Each rotor of a small drone is driven through one pair of gears, and this is the wheel on the rotor shaft, 240,000 a year. It meshes at 11.1 mm with a 10-tooth nylon pinion of module 0.3, 20°, profile shift +0.4, and has to slow it 6.4 to 1 at up to 6,250 rpm and 8 mN m. Measured up from the lower shaft bush's top face, the pinion's teeth run from 1.8 to 5.0 mm and a 4 mm collar on the 2.97 mm shaft starts at 11.95 mm; two screw bosses come within 10.07 mm of the axis, and the shaft should have about 0.15 mm of float down to the bush. From 5.8 mm up, the shaft and the hub turn inside the arm's neck, whose bore is 6.1 mm at its narrowest; the ribs round the neck reach 7.5 mm from the axis and come down to 4.7 mm.

A ratio of 6.4 on 10 teeth means 64 teeth. The pinion's +0.4 shift, which limits undercut, is balanced by −0.4 here, so the centres stay at 11.1 mm. The wheel is then 19.6 mm across and clears the bosses by 0.3 mm.

At the 9.6 mm pitch radius, 8 mN m is only 0.83 N on the teeth, so a 2.4 mm face in moulded acetal will do, and it runs well on nylon. The teeth are thinned by 0.08 mm for backlash.

A 1 mm web with six holes saves mass and keeps the walls even. It lies 0.7 mm below the top of the teeth, inside a rim of 8.1 mm radius, and so clears the neck's ribs; the 5.5 mm upper hub clears the neck's bore by 0.3 mm all round. The hub is 11.8 mm long, from the collar down to 0.15 mm above the bush, so it also sets the shaft's float. The bore grips fully only over the 2.4 mm inside the toothed part, at 2.92 mm on the 2.97 mm shaft; beyond it the bore opens slightly, which eases both moulding and pressing.

CAD program (FreeCAD, mm):

```python
"""Main gear, on its shaft's axis; the lower bush's top face is at z = 27.7."""

import math
import FreeCAD as App
import Part
from FreeCAD import Vector

WALL = 1.0
RIB_DRAFT = 0.5
NECK_TOP = 45.1
CARRIER_TOP = 24.7
MODULE = 0.3
GEAR_TEETH = 64
SHIFT = 0.4
DEDENDUM = 1.4
BACKLASH = (0.02, 0.08)  # off the pinion's teeth and off the wheel's
SEAT_L = 2.4
GEAR_Z, GEAR_H, GEAR_HUB_DS, GEAR_RIM_R = 30, 2.4, (5, 5.5), 8.1  # the hub below and above; its gate lies beside the collar
GEAR_HOLES = (6, 5.5, 3.6)  # count, radius, d
BUSH_BORE = 3
BUSH_L = 3
SHAFT_D = BUSH_BORE - 0.03  # 3 d8 in the bushes' H7
COLLAR_H = 1
BUSH_ZS = (CARRIER_TOP, NECK_TOP - WALL - BUSH_L)
END_FLOAT, WASHER_T = 0.3, 0.3
WASHER_Z = BUSH_ZS[1] - WASHER_T - END_FLOAT / 2
HUB_ZS = (BUSH_ZS[0] + BUSH_L + END_FLOAT / 2, WASHER_Z - COLLAR_H)


def pin(x, y, d, root, tip, angle=RIB_DRAFT):
    """A round post or core pin, d across at its tip."""
    high = abs(tip - root)
    return Part.makeCone(d / 2 + high * math.tan(math.radians(angle)), d / 2, high, Vector(x, y, root), Vector(0, 0, tip - root))


def turned(profile):
    """A profile (r, z) revolved about z."""
    points = [Vector(r, 0, z) for r, z in profile]
    face = Part.Face(Part.makePolygon(points + points[:1]))
    return face.revolve(Vector(0, 0, 0), Vector(0, 0, 1), 360)


def polar(r, angle, z=0):
    return Vector(r * math.cos(math.radians(angle)), r * math.sin(math.radians(angle)), z)


def gear_outline(teeth, shift, backlash):
    """Involute spur teeth, 20 degrees, with a tooth on +x."""
    pitch, angle = MODULE * teeth / 2, math.radians(20)
    base, root, tip = pitch * math.cos(angle), pitch - MODULE * (DEDENDUM - shift), pitch + MODULE * (1 + shift)

    def involute(r):
        a = math.acos(base / r)
        return math.tan(a) - a

    def half(r):
        return math.degrees((MODULE * (math.pi / 2 + 2 * shift * math.tan(angle)) - backlash) / (2 * pitch) + involute(pitch) - involute(r))

    step, edges = 360 / teeth, []
    radii = (root, (root + tip) / 2, tip)
    for k in range(teeth):
        up = [polar(r, k * step - half(r)) for r in radii]
        down = [polar(r, k * step + half(r)) for r in reversed(radii)]
        edges += [
            Part.Arc(*up).toShape(),
            Part.LineSegment(up[-1], down[0]).toShape(),
            Part.Arc(*down).toShape(),
            Part.LineSegment(down[-1], polar(root, (k + 1) * step - half(root))).toShape(),
        ]
    return Part.Face(Part.Wire(edges))


web = GEAR_Z + GEAR_H / 2
outline = gear_outline(GEAR_TEETH, -SHIFT, BACKLASH[1])
gear = outline.translated(Vector(0, 0, GEAR_Z)).extrude(Vector(0, 0, GEAR_H))
for s in (1, -1):
    gear = gear.cut(pin(0, 0, 2 * GEAR_RIM_R, web + s * GEAR_H, web + s * WALL / 2, 2))
gear = gear.multiFuse([pin(0, 0, d, web, z) for d, z in zip(GEAR_HUB_DS, HUB_ZS)]).removeSplitter()

count, r, d = GEAR_HOLES
for k in range(count):
    gear = gear.cut(Part.makeCylinder(d / 2, GEAR_H, polar(r, k * 360 / count, GEAR_Z)))

r, top = (SHAFT_D - 0.05) / 2, GEAR_Z + GEAR_H
gear = gear.cut(turned([
    (0, HUB_ZS[0] - 0.1),
    (r + 0.04, HUB_ZS[0] - 0.1),
    (r, top - SEAT_L),
    (r, top),
    (r + 0.08, HUB_ZS[1] - 0.25),
    (r + 0.4, HUB_ZS[1] + 0.1),
    (0, HUB_ZS[1] + 0.1),
]))

result = gear.removeSplitter()
Part.show(result)
```
